A 12.7 mm copper water tube leaves a vacuum vessel through this part, sealed by an O-ring of 12.29 × 3.53 mm. Distances are from the vessel's axis, along the tube.

The vessel is mild steel. Where the tube crosses it, 78 mm beside the radial line, the wall lies between 435 and 443 mm. A coupling on the tube begins at 481 mm, and the nut needs the last 11 mm before it.

A follower with an 18.0 mm nose enters 9.2 mm and must leave 4.8 mm for the ring. Its head seats on your end face. The nut is M30 × 1.5 with 13 mm of thread.

In service the tube swings 0.4 degrees. At assembly it is pushed out from inside, tilted by 10 degrees, with no ring fitted. The ring then slides on from outside and must not be cut. 200 a year.

Getting the tube through at 10 degrees shapes the inside. A long close bore would jam, so the ring is backed by a lip only 1.5 mm thick with a 13.5 mm hole. The tilted tube needs 12.7 / cos 10° + 1.5 tan 10° = 13.2 mm there. Behind the lip the vacuum side is opened to 23 mm.

The boss is turned from S235 bar, 30 mm across and 40 mm long, and welded into the wall. It runs from 430 to 470 mm, which leaves the nut its 11 mm.

The ring's bore is 18.2 mm, so the cord is squeezed to 2.75 mm, or 22%. It is 14 mm deep: 9.2 for the follower and 4.8 for the ring. Its mouth opens to 20 mm over 2.5 mm, so the ring slides in uncut. Outside, 13 mm of M30 × 1.5 ends in a 3 mm relief, clear of the weld.

CAD program (build123d, mm):

```python
"""Feedthrough boss. z points out along the tube from the boss's inner end, 430 mm from the vessel's axis."""

from build123d import *

GLAND_D = 30
GLAND_L = 40
GLAND_ROOM, GLAND_LIP, GLAND_NECK, GLAND_FLOOR = 23, 1.5, 13.5, 26  # a thin lip backs the O-ring and lets the tube go in aslant
GLAND_THREAD = 13
RELIEF = (3, 1.1)
GLAND_BORE = 18.2
GLAND_LEAD = (20, 2.5)
UP, DOWN = (Align.CENTER, Align.CENTER, Align.MIN), (Align.CENTER, Align.CENTER, Align.MAX)


def ring(d, bore, height):
    with BuildPart() as part:
        Cylinder(d / 2, height, align=UP)
        if bore:
            Hole(bore / 2)
    return part.part


with BuildPart() as boss:
    Cylinder(GLAND_D / 2, GLAND_L, align=UP)
    chamfer(boss.edges().sort_by(Axis.Z)[-1], 1)
    with Locations((0, 0, GLAND_L - GLAND_THREAD - RELIEF[0])):
        add(ring(GLAND_D, GLAND_D - 2 * RELIEF[1], RELIEF[0]), mode=Mode.SUBTRACT)
    with Locations((0, 0, GLAND_L)):
        CounterBoreHole(GLAND_NECK / 2, GLAND_BORE / 2, GLAND_L - GLAND_FLOOR)
        Cone(GLAND_BORE / 2, GLAND_LEAD[0] / 2, GLAND_LEAD[1], align=DOWN, mode=Mode.SUBTRACT)
    Cylinder(GLAND_ROOM / 2, GLAND_FLOOR - GLAND_LIP, align=UP, mode=Mode.SUBTRACT)

result = boss.part
```
